- 300 a year, two in each painting robot.
- Purpose: keep a Ø24 cable conduit still where it leaves a window in a steel column, so that only the loop beyond it flexes as a turntable swings.
- Datum: the underside of a flat mild steel plate, 15.5 mm thick, that lies on top of the column. The part hangs from this plate, beside the column.
- At one of the two places the plate has an M12 hole, tapped through, for a foot bolt of the robot. The hole's centre lies 10 mm from the conduit's centre line, on the hanger's side, and 2 mm along the conduit from the clip's screw. The bolt comes from above and ends 0.5 mm short of the plate's underside.
- The window runs from 28.5 to 88.5 mm below the plate. The conduit leaves it level and must clear its upper and lower edges by 10 mm.
- The conduit is held by a bought, rubber-lined P-clip for one M5 screw. The screw lies 22 mm above the conduit's centre.
- Load: 100 N sideways at the conduit, from a snagged loop.
- Exposed to paint mist.

To clear both edges by 10 mm, the conduit's centre must lie between 50.5 and 66.5 mm below the plate. I take 60 mm, which leaves 19.5 mm above the conduit and 16.5 mm below it.

The hanger is a 60 mm length of 15.875 mm square S235 bar, sawn, welded upright under the plate and painted with the column. Its lower end is level with the conduit's centre. One M5 hole, tapped through, lies 22 mm above that end, where the clip needs it.

A pull of 100 N at the lower end gives 100 × 60 / 667 mm³ = 9 MPa at the weld end. A bent strip would be strong enough too, but it would need a nut behind the screw. The bar holds a full 15.9 mm of thread and takes no bending operation.

At one place the bar covers the edge of the M12 hole: its clip side lies 13.3 mm from the conduit's centre line, and the hole reaches to 16 mm, 2.7 mm under the bar. A weld along that side would run into the thread. One corner of that side is only 0.8 mm from the hole: √(3.3² + 5.9²) − 6. So there the plate is tapped before the bar is welded on, the clip side stays unwelded, and the 3 mm fillet round the other three sides stops 6 mm short of it at both ends, 5 mm from the thread. The 9.9 mm of fillet on each of the two sides next to it are enough even alone: 2 × 2.1 × 9.9² / 6 = 69 mm³, and 6000 / 69 = 87 MPa, against a yield of 235 MPa. The note at the head of the model gives this order and these limits.

The part in CadQuery (millimetres):

```python
"""Conduit hanger, drawn lying along x about its middle: the end at x = -30 is welded to the plate, the end at x = 30 is the lower one.

Where the bar covers the edge of the plate's M12 hole, the plate is tapped before the bar is welded on. The clip side (z = 7.9) stays unwelded there,
and the 3 mm fillet round the other three sides stops 6 mm short of it at both ends.
"""

import cadquery as cq

SQUARE_BAR = 15.875
HANGER_L = 60
CLIP_TAB = 22
HANGER_TAP = 5

bar = (
    cq.Workplane("XY")
    .box(HANGER_L, SQUARE_BAR, SQUARE_BAR)
    .faces(">Z")
    .workplane(origin=(0, 0, 0))
    .moveTo(HANGER_L / 2 - CLIP_TAB, 0)
    .hole(HANGER_TAP)
)

result = bar
```
